We need the seat that closes the top of a robot's riser and carries the robot. 300 a year.

Take the centre of the finished top face as datum. The robot stands on four feet, at 0, 90, 180 and 270°. Each covers 437 to 529 mm out and 165 mm to either side. Two M24 bolts per foot come down 488 mm out and 110 mm to either side, and reach 36 mm below the face. Two locating pins of 20 mm sit 488 mm out at 0° and 180°, and go 20 mm deep.

Below stands a steel shell, 1,130 mm outside and 1,100 inside, which must become one piece with your part. Cables and hands need a large opening in the middle.

In an emergency stop the robot tilts with up to 60 kN m and twists with 37 kN m. The feet must stand on a flat face.

The part is a flat ring of S355, which welds readily to the shell. It is flame-cut from plate. The top is faced after welding, so that weld distortion does not reach the robot's feet.

- **Outside, 1,110 mm.** The feet's corners lie √(529² + 165²) = 554 mm out, so the ring just carries them. It also leaves a 10 mm ledge on the shell for a fillet weld.
- **Bore, 820 mm.** It ends 27 mm inside the feet and leaves the middle open.
- **Thickness, 37 mm finished.** The bolts get 36 mm of thread, 1.5 times their diameter. Tilting pulls the worst bolt with about 60 / (8 × 0.5 / 2) = 30 kN.

The eight M24 threads go right through. The two pin holes are reamed 20 mm deep and stay blind, so the pins cannot drop. The upper outer rim and both rims of the bore have a 0.8 mm chamfer. Left sharp, the bore's rims could cut the hands that reach through it.

CAD program (build123d, mm):

```python
"""Riser top."""

import math
from typing import NamedTuple
from build123d import *

HOME = Location()
CUT = Mode.SUBTRACT


class Drilling(NamedTuple):
    """Holes of one size. Each place lies where the tool enters, with -z into the metal; a spot face has its place on its floor."""
    kind: str
    places: list
    d: float
    depth: float
    through: bool = False
    pitch: float = 0
    beyond: float = 0


PITCH = {3: 0.5, 4: 0.7, 5: 0.8, 6: 1, 8: 1.25, 10: 1.5, 12: 1.75, 16: 2, 20: 2.5, 24: 3}
CORE = {3: 2.5, 4: 3.3, 5: 4.2, 6: 5, 8: 6.8, 10: 8.5, 12: 10.2, 16: 14, 20: 17.5, 24: 21}
STOCK = 3  # comes off the top of the 40 mm plate when it is faced after welding
EDGE_BREAK = 0.8  # on the edges of cut plates that lie open to the hand
RISER_TOP_D = 1110
RISER_TOP = 40 - STOCK
BOLT_OUT, BOLT_APART, LOCATOR = 488, 110, 20
LOCATOR_SUNK = 20


def broken(points):
    """An outline in which each corner with a third number has a chamfer of that size."""
    out = []
    for k, (a, b, *size) in enumerate(points):
        for other in (points[k - 1], points[(k + 1) % len(points)]) if size else ():
            share = size[0] / math.dist((a, b), other[:2])
            out.append((a + (other[0] - a) * share, b + (other[1] - b) * share))
        if not size:
            out.append((a, b))
    return out


def outline(points, plane=Plane.XY):
    with BuildSketch() as sketch:
        Polygon(*broken(points), align=None)
    face = sketch.sketch.face()
    return plane * (face if face.normal_at().Z > 0 else -face)


def half_section(points):
    """The half section (radius, z) of a turned piece."""
    return outline(points, Plane.XZ)


def band(inner, outer, low, high, edge=None):
    """Half section of a plain ring, from its diameters."""
    edge = (edge,) if edge else ()
    return [(inner / 2, low, *(edge if inner else ())), (outer / 2, low, *edge), (outer / 2, high, *edge), (inner / 2, high, *(edge if inner else ()))]


def round_body(points, at=HOME):
    return at * Solid.revolve(half_section(points), 360, Axis.Z)


def tapped(places, m, depth, through=False, pitch=0):
    return Drilling("tap", places, m, depth, through, pitch or PITCH[m])


def reamed(places, d, depth, through=False, beyond=2):
    """beyond: how far the drill goes past the reamer."""
    return Drilling("ream", places, d, depth, through, 0, beyond)


def pilot_hole(hole):
    """Diameter and full depth of the drill that goes in first."""
    if hole.kind == "tap":
        return CORE[hole.d] if hole.pitch == PITCH.get(hole.d) else hole.d - hole.pitch, hole.depth + 2.5 * hole.pitch
    return (hole.d - 0.25, hole.depth + hole.beyond) if hole.kind == "ream" else (hole.d, hole.depth)


def drill(*holes):
    """Takes holes out of the piece that is being built."""
    tools = []
    for hole in holes:
        core, deep = pilot_hole(hole)
        if hole.kind == "spot face":
            shape = band(0, hole.d, 0, hole.depth)
        elif hole.through:
            shape = band(0, hole.d, -hole.depth, 0)
        else:
            step = [(hole.d / 2, -hole.depth), (core / 2, -hole.depth)] if core < hole.d else []
            shape = list(dict.fromkeys([(0, 0), (hole.d / 2, 0), *step, (core / 2, -deep), (0, -deep - core / 2 / math.tan(math.radians(59)))]))
        tool = round_body(shape)
        tools += [place * tool for place in hole.places]
    add(tools, mode=CUT)


FEET = [Rot(0, 0, a) for a in (0, 90, 180, 270)]
BASE_BOLTS = [foot * Pos(BOLT_OUT, y, 0) for foot in FEET for y in (-BOLT_APART, BOLT_APART)]
LOCATORS = [foot * Pos(BOLT_OUT, 0, 0) for foot in FEET[::2]]
RISER_TOP_HOLES = [tapped(BASE_BOLTS, 24, RISER_TOP, True), reamed(LOCATORS, LOCATOR, LOCATOR_SUNK, beyond=0)]
RISER_TOP_BORE = 820


def riser_ring(bore, d, low, high):
    return half_section([(bore / 2, low, EDGE_BREAK), (d / 2, low), (d / 2, high, EDGE_BREAK), (bore / 2, high, EDGE_BREAK)])


with BuildPart() as plate:
    revolve(riser_ring(RISER_TOP_BORE, RISER_TOP_D, -RISER_TOP, 0))
    drill(*RISER_TOP_HOLES)

result = plate.part
```
